- Cools a braking resistor in the belly of a battery robot.
- Resistor: 125 g, foot 47.5 × 65 mm, body 27 wide and 24 high, with M4 holes 37 apart across and 35 along. Datum: the middle of its foot.
- Two bars, 8 mm square, cross underneath at 37 mm before and behind the datum, with M3 threads 24.5 mm to each side of the middle. M3 cap screws come from above.
- Frame plates stand 40 mm to each side.
- Heat: 12 kJ in one burst from cold, or 23 W for good while the robot stands still. A cut-out trips at 110 °C; the air is at up to 35 °C.
- 300 a year. The maker can pay for one simple tool.

Bursts ask for mass and steady heat asks for surface, and one constant section gives both, so I have a profile extruded in 6063, saw it to 84 mm and drill it in a jig. A year's need is only 25 m.

The base is 78 × 4 mm, 1 mm clear of each frame plate. Two fins, 2 mm thick and 22 high, stand on each side of the resistor. The inner ones begin 27.7 mm from the middle, just outside the heads of the M3 screws.

The sink weighs 0.11 kg. With the resistor that stores about 210 J/K, so 12 kJ warm it by 57 K, to 92 °C. For steady heat, sink and resistor show the air 0.031 m². At 12 W/m²K, 23 W settle 62 K above the air, near 97 °C. That is close enough to the cut-out to need a test.

The part in OpenSCAD (millimetres):

```openscad
// Heat sink. The origin lies 4 mm below the datum, on the underside of the base.

$fn = 96;

CLEAR_3 = 3.4;
CLEAR_4 = 4.5;
BAR_SCREW = 24.5;
RESISTOR_HOLES = [35, 37];
SINK_L = 84;
SINK_HALF = 39;
SINK_T = 4;
SINK_BAR = 37;
FIN = [2, 22];  // thickness and height
FIN_W = [28.7, 38];  // the fins' middles
FILLET = 0.6;
eps = 0.01;

// The points, and their mirror images across x = 0.
function both(points) = [for (p = points, s = [1, -1]) [s * p[0], p[1]]];

RESISTOR_SCREWS = both([for (s = [1, -1]) [RESISTOR_HOLES[1] / 2, s * RESISTOR_HOLES[0] / 2]]);
SINK_SCREWS = both([for (s = [1, -1]) [BAR_SCREW, s * SINK_BAR]]);

// Holes through the base.
module bore(points, d) {
    for (p = points)
        translate([p[0], p[1], -eps])
            cylinder(d = d, h = SINK_T + 2 * eps);
}

// A base with two fins on each side of the resistor.
module sink_section() {
    offset(r = -FILLET) offset(delta = FILLET)
        offset(r = FILLET) offset(delta = -FILLET)
            union() {
                translate([-SINK_HALF, 0])
                    square([2 * SINK_HALF, SINK_T]);
                for (p = both([for (w = FIN_W) [w, 0]]))
                    translate([p[0] - FIN[0] / 2, p[1]])
                        square([FIN[0], SINK_T + FIN[1]]);
            }
}

module sink() {
    difference() {
        rotate([90, 0, 0])
            linear_extrude(height = SINK_L, center = true)
                sink_section();
        bore(SINK_SCREWS, CLEAR_3);
        bore(RESISTOR_SCREWS, CLEAR_4);
    }
}

sink();
```
